- Carries a resolver rotor and an index magnet on a motor shaft, and spaces the rear bearing from the magnet yoke.
- Datum: face on the bearing, z0; yoke at z11.5; millimetres.
- Shaft: Ø61.98; key 3 wide, out to r32.2.
- Bearing: inner ring Ø65.6, outer ring from Ø72.4. A lock ring clamps the stack with about 2 kN.
- Resolver rotor: bore Ø74, z1.95–5.45, bonded; an inward tab, 4 wide, reaches r35.8 opposite the key.
- Index magnet: Ø3×1, r41, in line with the key. Its switch sits on a board whose near face is at z−0.3.
- Everything must pass an Ø88 bore.
- For service, a puller has to grip this part and push the bearing off with it.
- 3,000 rpm; 300 a year.

A steel hub would draw off the index magnet's field, so this one is 6061. It is turned from tube, broached for the key and milled for the tab and the magnet.

The rear face is a 67 mm neck, 0.6 mm long, which touches only the bearing's inner ring. Above it a disc 1 mm thick and 86.8 mm across holds the magnet in a through hole, 0.9 mm from the board. The disc passes the 88 mm bore.

The resolver rotor rests on a collar at z = 1.95 and centres on a 73.85 mm sleeve. A slot 4.15 mm wide takes its tab, which clocks it to the key. A small relief at the sleeve's foot lets the sharp sheet lie flat.

Between sleeve and yoke the part narrows to 67 mm again. That leaves a groove 5 mm wide and 3.4 mm deep for the puller's claws. The clamp load puts only about 4 MPa on this neck.

The model, in CadQuery:

```python
"""Sensor hub."""

import cadquery as cq

EDGE, LEAD_IN = 0.3, 0.5
CUT_PLAY = 0.15
RELIEF_W = 0.6
BEARING_W = 10
REAR_BEARING_Z = 3.5
RING_CLEAR = 0.6  # between a bearing's face and what turns against it
SHEET_T = 0.35
HUB_BORE = 62  # of the yoke and the sensor hub
YOKE_Z = 25
KEY_W = 3
KEYWAY = 1.4
RESOLVER_SHEETS, LOBED_SHEETS, RESOLVER_Z = 8, 10, 15.8  # the rotor overhangs by a sheet at each end
RESOLVER_H, LOBED_H = RESOLVER_SHEETS * SHEET_T, LOBED_SHEETS * SHEET_T
LOBED_Z = RESOLVER_Z - (LOBED_H - RESOLVER_H) / 2
LOBE_R = 43.4
SLEEVE_D, SLEEVE_RELIEF_D, COLLAR_D, NECK_D = 74, 73.1, 77, 67
TAB_W, TAB_R = 4, 35.8  # key of the resolver rotor
SENSOR_HUB_Z = REAR_BEARING_Z + BEARING_W
DISC_D, DISC_T, INDEX_R, INDEX_MAGNET_D = 2 * LOBE_R, 1, 41, 3  # the disc passes both stators, so the rotor goes in and comes out whole

KEYWAY_R = HUB_BORE / 2 + KEYWAY
SENSOR_HUB_L, COLLAR_H = YOKE_Z - SENSOR_HUB_Z, LOBED_Z - SENSOR_HUB_Z
SLEEVE_TOP = COLLAR_H + LOBED_H + 2 * LEAD_IN
SLEEVE_R = (SLEEVE_D - CUT_PLAY) / 2
SENSOR_HUB_NOSE = [(NECK_D / 2, 0), (NECK_D / 2, RING_CLEAR), (DISC_D / 2, RING_CLEAR)]
SENSOR_HUB_SLEEVE = [
    (DISC_D / 2, RING_CLEAR + DISC_T),
    (COLLAR_D / 2, RING_CLEAR + DISC_T),
    (COLLAR_D / 2, COLLAR_H),
    (SLEEVE_RELIEF_D / 2, COLLAR_H),
    (SLEEVE_RELIEF_D / 2, COLLAR_H + RELIEF_W),
    (SLEEVE_R, COLLAR_H + RELIEF_W),
    (SLEEVE_R, SLEEVE_TOP - LEAD_IN),
    (SLEEVE_R - LEAD_IN, SLEEVE_TOP),
    (NECK_D / 2, SLEEVE_TOP),
    (NECK_D / 2, SENSOR_HUB_L - EDGE),
    (NECK_D / 2 - EDGE, SENSOR_HUB_L),
]
SENSOR_HUB_BORE = [
    (HUB_BORE / 2 + EDGE, SENSOR_HUB_L),
    (HUB_BORE / 2, SENSOR_HUB_L - EDGE),
    (HUB_BORE / 2, EDGE),
    (HUB_BORE / 2 + EDGE, 0),
]
TAB_SLOT_W, INDEX_HOLE_D = TAB_W + CUT_PLAY, INDEX_MAGNET_D + 0.1

hub = (
    cq.Workplane("XZ")
    .polyline(SENSOR_HUB_NOSE + SENSOR_HUB_SLEEVE + SENSOR_HUB_BORE)
    .close()
    .revolve(360, (0, 0, 0), (0, 1, 0))
)

keyway = cq.Workplane("XY").box(KEYWAY_R, KEY_W, SENSOR_HUB_L, centered=(False, True, False))
tab_slot = (
    cq.Workplane("XY", origin=(-COLLAR_D / 2, 0, COLLAR_H))
    .slot2D(COLLAR_D - 2 * TAB_R + TAB_SLOT_W, TAB_SLOT_W)
    .extrude(SENSOR_HUB_L)
)
index_hole = cq.Workplane("XY").center(INDEX_R, 0).circle(INDEX_HOLE_D / 2).extrude(SENSOR_HUB_L)

result = hub.cut(keyway).cut(tab_slot).cut(index_hole)
```
